The innermost shaft of a robot's wrist takes drive from the forearm to a bevel gear. Positions are from its rear end.

- 0 to 10 mm: plugs into a splined socket, 14 teeth, module 0.5.
- 18 to 26 mm: a drawn-cup needle bearing for an 8 mm shaft, without an inner ring.
- 247 to 250 mm: a lip seal for 8 mm.
- 251 to 256 mm: a ball bearing with an 8 mm bore.
- 256.5 to 269.5 mm: a bevel gear with an 8 mm bore and a keyway for a key 2 mm wide.
- Between the bearings it runs inside a hollow shaft with an 11 mm bore, which turns at another speed.

Peak torque is 1.8 Nm, reversing, at up to 5,200 rpm. The whole shaft is pushed in from the gear's end, through needle bearing and seal. Yearly need: 1,000.

The needles run straight on this shaft, so its surface is a bearing race. That decides the steel: 16MnCr5, case-hardened and ground, with a tough core for the reversing torque. The ground surface also serves the lip seal.

Because it is pushed in from the gear's end, nothing that passes the needle bearing and the seal may be larger than 8 mm. It is a plain bar, 270 mm long, and the spline's teeth are also 8 mm outside, so they pass both. The seal's lip is tighter than 8 mm, though, and the teeth's edges can cut it: a thin slit sleeve must lie in the lip until the plain bar behind the groove has reached it, and is then drawn back and taken off sideways. Only the last 20 mm is 8.005 mm, a light press for the ball bearing. A seat for a 2 × 10 mm key lies under the gear.

Behind the spline is a 5.7 mm groove, 7 mm long, where the hob runs out. It is the weakest section: 16 × 1,800 / (π × 5.7³) = 50 MPa in shear, which this steel carries easily. The groove ends 1 mm inside the needle cup, so the rollers' real length has to be checked there.

The part in build123d (millimetres):

```python
"""A6 pinion shaft, along z: its rear end is at z = -280, the gear's end at z = -10."""

import math
from typing import NamedTuple
from build123d import *

KEY = {8: (2, 1.2), 10: (3, 1.8), 11: (4, 2.5), 12: (4, 2.5), 19: (6, 3.5), 24: (8, 4)}  # DIN 6885 by shaft: width, seat depth


def polar(radius, angle):
    return radius * math.cos(math.radians(angle)), radius * math.sin(math.radians(angle))


class Round(NamedTuple):
    """A turned shape from z = start. Each step is (d, up to z), or (d, d at its end, up to z) for a cone; edge is the chamfer."""
    start: float
    outside: list
    inside: list = ()
    edge: float = 0.5

    @property
    def end(self):
        return self.outside[-1][-1]

    def contour(self, inner=False):
        """The (r, z) corners of one side from start to end, with a chamfer on each edge that stands out."""
        z, line = self.start, []
        for step in (self.inside or [(0, self.end)]) if inner else self.outside:
            line += [p for p in ((step[0] / 2, z), (step[-2] / 2, step[-1])) if p not in line]
            z = step[-1]
        out, broken = -1 if inner else 1, []
        for before, (r, z), after in zip([(line[0][0] - 9 * out, self.start), *line], line, [*line[1:], (line[-1][0] - 9 * out, self.end)]):
            rise, fall = out * (r - before[0]) * (before[1] == z), out * (r - after[0]) * (after[1] == z)
            size = min(self.edge, max(rise, fall) / 2, abs(after[1] - before[1]) / 3)
            if 0 < max(rise, fall) <= 0.55 and self.edge:  # too low for a shoulder: a ramp
                broken.append((r, z + (0.5 if rise > 0 else -0.5)))
            elif r == 0 or size < 0.1:
                broken.append((r, z))
            else:
                broken += [(r - out * size, z), (r, z + size)] if rise > 0 else [(r, z - size), (r - out * size, z)]
        return broken


class Teeth(NamedTuple):
    module: float
    count: int
    start: float
    end: float

    @property
    def tip(self):
        return self.module * (self.count + 2)

    def run_out(self, shaft, width=7):
        """The groove behind a shaft's spline in which the hob runs out: d, from, to."""
        start = self.start - width if self.end == shaft.end else self.end
        return self.module * (self.count - 2.6), start, start + width


SMALL_SEAT = 0.005
BACKLASH = {2: 0.06, 1.5: 0.04, 1.25: 0.05, 0.5: 0.025}  # by module: off the tooth of each wheel and splined shaft
A6_PINION_SHAFT = Round(-280, [(8, -30), (8 + SMALL_SEAT, -10)], edge=0.3)
A6_SPLINE = Teeth(0.5, 14, -280, -268)
MITRE_BORE = 8
MITRE_KEY = (17, 10)


def outline(corners):
    """A closed sketch. A third number rounds a corner; a list of two points is an arc, a longer one a spline."""
    last, edges = corners[0][:2], []
    for corner in [*corners[1:], last]:
        if isinstance(corner, list):
            edges.append(Edge.make_three_point_arc(last, *corner) if len(corner) == 2 else Edge.make_spline([last, *corner]))
        elif math.dist(last, corner[:2]) > 1e-6:
            edges.append(Edge.make_line(last, corner[:2]))
        last = corner[-1] if isinstance(corner, list) else corner[:2]
    with BuildSketch() as sketch:
        add(Face(Wire(edges)))
        for x, y, radius in (c for c in corners if isinstance(c, tuple) and len(c) == 3):
            fillet(sketch.vertices().sort_by_distance((x, y, 0))[0], radius)
    return sketch.sketch


def discs(d, points=((0, 0),)):
    with BuildSketch() as sketch:
        with Locations(*points):
            Circle(d / 2)
    return sketch.sketch


def tooth_half_angle(module, count, radius, thinner):
    """Half the angle that a 20 degree involute tooth spans at a radius."""
    pressure, pitch_r = math.radians(20), module * count / 2
    local = math.acos(min(pitch_r * math.cos(pressure) / radius, 1))
    return math.degrees((math.pi * module / 2 - thinner) / (2 * pitch_r) + math.tan(pressure) - pressure - math.tan(local) + local)


def toothed(teeth, socket=False):
    """A spur gear or spline with a tooth on +x, or the broached socket that takes it."""
    module, count = teeth[:2]
    pitch_r, thinner = module * count / 2, 0 if socket else BACKLASH[module]
    root, tip = pitch_r - 1.25 * module, pitch_r + (1.2 if socket else 1) * module
    foot = max(root, pitch_r * math.cos(math.radians(20)))
    flank = [(r, tooth_half_angle(module, count, r, thinner)) for r in (root, foot, (foot + pitch_r) / 2, pitch_r, (pitch_r + tip) / 2, tip)]
    corners = []
    for k in range(count):
        up, down = ([polar(r, 360 * k / count + side * half) for r, half in flank] for side in (-1, 1))
        down.reverse()
        corners += [*up, *down] if socket else [*up[:2], up[2:4], up[4:], down[0], down[1:3], down[3:5], down[5]]
    return outline(corners)


def slab(sketch, start, end, plane=Plane.XY, mode=Mode.ADD):
    """Extrudes a sketch between two heights over a plane."""
    extrude(plane.offset(start) * sketch, end - start, dir=plane.z_dir, mode=mode)


def spun(corners, plane=Plane.XY, mode=Mode.ADD):
    """Revolves an (r, z) outline about a plane's normal."""
    revolve(plane.location * Plane.XZ.location * outline(corners), Axis(plane.origin, plane.z_dir), mode=mode)


def turned(shape, plane=Plane.XY, mode=Mode.ADD):
    spun(shape.contour() + shape.contour(inner=True)[::-1], plane, mode)


def key_outline(d, middle, length):
    with BuildSketch() as sketch:
        with Locations((0, middle)):
            SlotOverall(length, KEY[d][0], rotation=90)
    return sketch.sketch


def key(d, middle, length, mode=Mode.ADD):
    """A parallel key on a shaft's +x side, or its seat."""
    width, seat = KEY[d]
    slab(key_outline(d, middle, length), d / 2 - seat, d / 2 - seat + width, Plane.YZ, mode)


def hobbed(teeth):
    """Cuts the gaps of a gear or spline into the blank."""
    slab(discs(teeth.tip + 2) - toothed(teeth), teeth.start, teeth.end, mode=Mode.SUBTRACT)


shape = A6_PINION_SHAFT
d = MITRE_BORE
keys = [(-MITRE_KEY[0], MITRE_KEY[1])]
spline = A6_SPLINE
socket = None

with BuildPart() as shaft:
    turned(shape)
    for middle, length in keys:
        key(d, middle, length, Mode.SUBTRACT)
    if spline:
        hobbed(spline)
        neck, start, end = spline.run_out(shape)
        slab(discs(spline.tip + 2) - discs(neck), start, end, mode=Mode.SUBTRACT)
    if socket:
        slab(toothed(socket, socket=True), socket.start, socket.end, mode=Mode.SUBTRACT)

result = shaft.part
```
